- One of two hooks that hang a suction cup in the keyhole slots of a vacuum lifter.
- Datum: the top of the cup's aluminium plate.
- Above it, the slot takes an 8 mm shank and a 14 mm head. The head's underside must sit 5 mm up, without adjustment, and there is room for 4 mm of head.
- Below it, an M6 threaded hole runs through 7.5 mm of plate. Nothing may stick out underneath.
- It is fitted and replaced from above with a screwdriver.
- Pull: 187 N, safety factor included. The head's underside rubs on the lifter's plate at each cup change, and the cup gets knocked about.
- Dry indoor use.
- 3,000 a year.

The 5 mm gap must come out right every time, so a solid 8 mm shoulder sets it by seating on the plate. Under the shoulder a relief, 4.6 mm in diameter and 1.5 mm wide, keeps the thread's run-out from holding the seat off. The remaining 6 mm of M6 ends flush with the underside. So short a screw hardly stretches, and knocks could work it loose, so its thread is set in threadlocker, of a low-strength grade that a screwdriver still undoes.

The relief is the weakest section, at 16.6 mm². The pull puts 11 MPa on it, and tightening to 2.5 N m adds about 125 MPa, which free-cutting steel carries easily. It also turns fast, so the screw is turned and parted from bar, then blackened.

The head is 3.5 mm high and overhangs the shank by 3 mm all round. Its slot, 1.2 mm wide and 1.5 mm deep, leaves 2 mm of steel beneath.

CAD program (build123d, mm):

```python
"""Shoulder screw. Hooks into a keyhole of the tool and carries the load. Origin: the middle of the shoulder's seat."""

from build123d import *

DISC_T = 6.0
PAD_H = 1.5  # the underside swells to give the screws one diameter of thread
PAD_DROP = DISC_T + PAD_H
LEAD_IN = 0.3
TOOL_R = 0.4
HEAD_D = 14.0
HEAD_H = 3.5
HEAD_EDGE = 0.5
SHOULDER_D = 8.0
SHOULDER_H = 5.0
SCREW_D = 6.0  # M6, tightened to 2.5 N m
SCREW_L = PAD_DROP  # flush with the underside
SCREW_RELIEF_D = 4.6
SCREW_RELIEF_W = 1.5
SCREW_TIP = 0.7
SLOT_W = 1.2
SLOT_DEPTH = 1.5


def rim(part, d, z):
    """The round edge of that diameter at that height."""
    return [e for e in part.edges().filter_by(GeomType.CIRCLE)
            if abs(2 * e.radius - d) < 0.01 and (e.arc_center - Vector(0, 0, z)).length < 0.01]


top = SHOULDER_H + HEAD_H
with BuildPart() as screw:
    with BuildSketch(Plane.XZ):
        Polygon(
            (0, -SCREW_L), (SCREW_D / 2, -SCREW_L), (SCREW_D / 2, -SCREW_RELIEF_W),
            (SCREW_RELIEF_D / 2, -SCREW_RELIEF_W), (SCREW_RELIEF_D / 2, 0), (SHOULDER_D / 2, 0),
            (SHOULDER_D / 2, SHOULDER_H), (HEAD_D / 2, SHOULDER_H), (HEAD_D / 2, top), (0, top),
            align=None,
        )
    revolve(axis=Axis.Z)
    chamfer(rim(screw, HEAD_D, top), HEAD_EDGE)
    chamfer(rim(screw, HEAD_D, SHOULDER_H), LEAD_IN)
    chamfer(rim(screw, SCREW_D, -SCREW_L), SCREW_TIP)
    fillet(rim(screw, SHOULDER_D, SHOULDER_H), TOOL_R)
    with BuildSketch(Plane.XY.offset(top)):
        Rectangle(2 * HEAD_D, SLOT_W)
    extrude(amount=-SLOT_DEPTH, mode=Mode.SUBTRACT)

result = screw.part
```
